A bench instrument's ABS case is screwed to its steel floor at six places, and this piece gives each M4 screw its hold inside the case wall. Measured from the floor's top face and the screw's axis, the wall's inner face is 9.9 mm away at floor level and leans 1 degree towards the axis. Between them stands a steel flange 11.5 mm high, whose inner face is 7.7 mm from the axis. The piece rests on the floor, takes a knurled M4 insert 5 mm across and 8 mm long from below, and passes a downward pull of 35 N to the wall when the instrument is picked up with a jerk. It works indoors, near mains wiring, and 9,000 are needed a year.

The flange bars the direct way to the wall, so the boss has to reach over it. A pad 22 mm wide and 26 mm high starts 12.5 mm above the floor, 1 mm clear of the flange, and is solvent-welded to the wall. That calls for the wall's own plastic, and flame-retardant ABS suits the wiring nearby. The pad leans 1 degree with the wall.

Two ribs, 9.5 mm high and about 1.6 mm thick on average, join pad and boss. The pull acts 7.3 mm from the pad: 35 x 7.3 = 256 N mm on 2 x 1.6 x 9.5² / 6 = 48 mm³ gives about 5 MPa, little for ABS.

The boss is 10 mm across and 22 mm tall. Its bore starts at 4.9 mm, so that the insert's knurl melts into the wall, and narrows 9 mm up. At 9,000 a year injection moulding is the clear choice. The boss tapers both ways from a parting line at the pad's foot.

CAD program (FreeCAD, mm):

```python
"""Rim boss."""

import FreeCAD as App
import Part
from FreeCAD import Vector
from math import radians, tan

RIM = 8
WALL = 3
DRAFT = 1
LEAN = tan(radians(DRAFT))
CASE_BOSS_IN = 13
CASE_BOSS_H = 22
RIB_T = 1.8
PAD = (2.4, 22, 26)
PAD_Z = 12.5
CASE_INSERT = (5, 8)
INSERT_MELT = 0.2
SHEET = 1.5
FOOT_H = 10
FLOOR = FOOT_H + SHEET


def lean(z):
    return (z - RIM) * LEAN


def drafted(x0, x1, y0, y1, z, height):
    """A block on the given rectangle at z, its sides drafted inwards."""
    wires = []
    for h in (0, height):
        i = h * LEAN
        corners = [(x0 + i, y0 + i), (x1 - i, y0 + i), (x1 - i, y1 - i), (x0 + i, y1 - i)]
        points = [Vector(x, y, z + h) for x, y in corners]
        wires.append(Part.makePolygon(points + points[:1]))
    return Part.makeLoft(wires, True, True)


d, length = CASE_INSERT
reach, bore = CASE_BOSS_IN - WALL - lean(FLOOR + PAD_Z), (d - INSERT_MELT) / 2

pad = drafted(-reach, PAD[0] - reach, -PAD[1] / 2, PAD[1] / 2, PAD_Z, PAD[2])
rib_y = (2 * d - RIB_T - 1) / 2
ribs = [
    drafted(1 - reach, 0, y - RIB_T / 2, y + RIB_T / 2, PAD_Z, CASE_BOSS_H - PAD_Z)
    for y in (-rib_y, rib_y)
]
boss = [
    Part.makeCone(d, d + PAD_Z * LEAN, PAD_Z),
    Part.makeCone(d + PAD_Z * LEAN, d, CASE_BOSS_H - PAD_Z, Vector(0, 0, PAD_Z)),
]
part = pad.multiFuse(ribs + boss).removeSplitter()

part = part.cut(Part.makeCone(bore + 0.05, bore - 0.04, length + 1))
part = part.cut(Part.makeCone(bore - 0.2, bore - 0.4, CASE_BOSS_H - length - 1, Vector(0, 0, length + 1)))

result = part.removeSplitter()
Part.show(result)
```
